- Carries the flange drive through a robot's forearm, from a gear at the elbow to the wrist.
- Datum: its front end, at the wrist.
- Front: takes a male involute spline, module 0.8, 12 teeth, pressure angle 20 degrees, profile shift +0.4, 11.84 mm over the tips, 16 mm long. The wrist pulls off it for service.
- Rear: a gear with a 12 mm bore from 746.5 to 756.5, key 4x4x10; then a 12 x 28 x 8 ball bearing from 759.5, which locates the shaft.
- A lip seal for a 14 mm shaft runs at 742 to 745.
- It turns inside another shaft, whose bore is 22 mm as far as 240 and 20 mm behind that. A sliding guide ring, bore 16.05, is bonded on at 221 to 237 and runs in the 22 mm bore.
- Torque 6.1 N m peak, reversing; up to 2,360 rpm.
- 300 a year.

Whirling sets the diameter, not torque. At 16 mm, free between its ends, the shaft would whirl near 3,400 rpm, only 1.4 times its top speed. The guide ring cuts the longest free span to about 530 mm and lifts that to some 6,900 rpm. A 16 mm bar also leaves at least 2 mm all round inside the outer shaft.

Bright C45 bar already has the size and finish for most of the 770.5 mm length, so only the ends are turned. The rear steps down to 14 mm for the seal and 12 mm for gear and bearing, with a keyseat and a circlip groove behind the bearing. The seal's land is hardened and ground.

The front has a blind 9.5 mm bore, 26 mm deep, with the spline broached 18 mm into it. The 8 mm beyond takes the chips. About 1.9 mm of wall remains over the spline, and 6.1 N m stresses it to roughly 11 MPa.

The part in FreeCAD (millimetres):

```python
"""J6 shaft, along z. Its front end, the brief's datum, lies at z = 140."""

import math
import FreeCAD as App
import Part
from FreeCAD import Vector

FOREARM_LENGTH = 840  # J3 to the wrist centre
SEAT = 0.01
LEAD = 0.5
CIRCLIPS = {12: (11.5, 15, 1), 20: (19, 23.2, 1.2), 25: (23.9, 28.6, 1.2), 105: (102.6, 109.4, 2.5)}  # by shaft: groove, mean outside, thickness; DIN 471, the largest without lugs
KEYS = {"4x4x10": (4, 4, 10, 2.5), "4x4x25": (4, 4, 25, 2.5), "5x5x20": (5, 5, 20, 3), "6x6x32": (6, 6, 32, 3.5), "8x7x28": (8, 7, 28, 4)}  # DIN 6885 A: width, height, length, depth in the shaft


def spaced(count, first=0):
    return [first + 360 * k / count for k in range(count)]


def circlip_groove(shaft, start):
    """Root diameter, start and end."""
    root, _, thick = CIRCLIPS[shaft]
    return root, start, start + thick + 0.1


GEAR_FACE = -148
SIDE_PINION_COUNT, SIDE_WHEEL_COUNT = 60, 121  # module 1, in the wrist's side case
CROSS_AT = (-(SIDE_PINION_COUNT + SIDE_WHEEL_COUNT) / 2, 0)
APEX = FOREARM_LENGTH + CROSS_AT[0]
TAIL_SEAT = GEAR_FACE - 2  # the J6 shaft's bearing is clamped against this shoulder of the cover by a cap
J6_SPLINE = (0.8, 12, 140, 156, 0.4)  # module, count, start, end, shift
SPLINE_RELIEF = 2
J5_TAIL, J6_TAIL = APEX + 116, APEX - TAIL_SEAT  # where their rear bearings begin
J5_WHEEL_TEETH, J6_WHEEL_TEETH = [(start, start + 10) for start in (J5_TAIL + 9, J6_TAIL - 13)]  # start, end
J5_SHAFT_END = J5_WHEEL_TEETH[1] + 1
J6_SEAL_LEVEL = J5_SHAFT_END - 3.5
J6_LAND = J6_SEAL_LEVEL - 4
J6_TAIL_GROOVE = circlip_groove(12, J6_TAIL + 8)
J6_SHAFT_KEY = ("4x4x10", 12, J6_WHEEL_TEETH[0] + 5)  # key, shaft, middle


def turned_shaft():
    """The shaft with its blind bore and circlip groove, its square edges chamfered."""
    front, bore_end = J6_SPLINE[2], J6_SPLINE[3] + 10
    shoulder, end = J6_WHEEL_TEETH[0], J6_TAIL + 11
    land, middle, tail, bore = 16 / 2, 14 / 2, (12 + SEAT) / 2, 9.5 / 2
    root, groove_start, groove_end = J6_TAIL_GROOVE
    size = min(LEAD, (middle - tail) / 2)
    corners = [
        (bore + LEAD, front),
        (land - LEAD, front),
        (land, front + LEAD),
        (land, J6_LAND - LEAD),
        (land - LEAD, J6_LAND),
        (middle, J6_LAND),
        (middle, shoulder - size),
        (middle - size, shoulder),
        (tail, shoulder),
        (tail, groove_start),
        (root / 2, groove_start),
        (root / 2, groove_end),
        (tail, groove_end),
        (tail, end - LEAD),
        (tail - LEAD, end),
        (0, end),
        (0, bore_end),
        (bore, bore_end),
        (bore, front + LEAD),
    ]
    points = [Vector(r, 0, z) for r, z in corners]
    section = Part.Face(Part.makePolygon(points + points[:1]))
    return section.revolve(Vector(0, 0, 0), Vector(0, 0, 1), 360)


def half_tooth(module, count, radius, shift=0):
    """Half the angle, in radians, that a 20 degree involute tooth spans at a radius."""
    pressure = math.radians(20)
    roll = math.acos(min(1, module * count / 2 * math.cos(pressure) / radius))
    thickness = module * (math.pi / 2 + 2 * shift * math.tan(pressure))
    return thickness / (module * count) + math.tan(pressure) - pressure - math.tan(roll) + roll


def spline_socket(teeth):
    """The space in a spline's socket, one of its teeth pointing along +x; it is larger than the spline by the play."""
    module, count, start, end, shift = teeth
    tip = module * (count + 2 + 2 * shift) / 2
    root = tip - 2.25 * module
    tip += 0.2 * module
    foot = max(module * count / 2 * math.cos(math.radians(20)), root + 0.35 * module)
    flank = [(r, math.degrees(half_tooth(module, count, r, shift))) for r in (foot, (foot + tip) / 2, tip)]
    flank = [(root, flank[0][1] + math.degrees(0.22 * module / root))] + flank

    def spot(radius, angle):
        a = math.radians(angle)
        return Vector(radius * math.cos(a), radius * math.sin(a), start)

    edges = []
    for middle in spaced(count):
        up, down = [[spot(r, middle + k * half) for r, half in flank] for k in (-1, 1)]
        following = spot(root, middle + 360 / count - flank[0][1])
        edges += [
            Part.LineSegment(up[0], up[1]).toShape(),
            Part.Arc(up[1], up[2], up[3]).toShape(),
            Part.LineSegment(up[3], down[3]).toShape(),
            Part.Arc(down[3], down[2], down[1]).toShape(),
            Part.LineSegment(down[1], down[0]).toShape(),
            Part.LineSegment(down[0], following).toShape(),
        ]
    return Part.Face(Part.Wire(edges)).extrude(Vector(0, 0, end + SPLINE_RELIEF - start))


def keyseat(seat):
    """The space of a key's seat in the +x side of a shaft."""
    key, diameter, middle = seat
    width, height, length, depth = KEYS[key]
    x, r = diameter / 2 - depth, width / 2
    low, high = middle - length / 2 + r, middle + length / 2 - r
    slot = Part.Wire([
        Part.LineSegment(Vector(x, r, low), Vector(x, r, high)).toShape(),
        Part.Arc(Vector(x, r, high), Vector(x, 0, high + r), Vector(x, -r, high)).toShape(),
        Part.LineSegment(Vector(x, -r, high), Vector(x, -r, low)).toShape(),
        Part.Arc(Vector(x, -r, low), Vector(x, 0, low - r), Vector(x, r, low)).toShape(),
    ])
    return Part.Face(slot).extrude(Vector(height, 0, 0))


shaft = turned_shaft()
shaft = shaft.cut(spline_socket(J6_SPLINE))
shaft = shaft.cut(keyseat(J6_SHAFT_KEY))

result = shaft
Part.show(result)
```
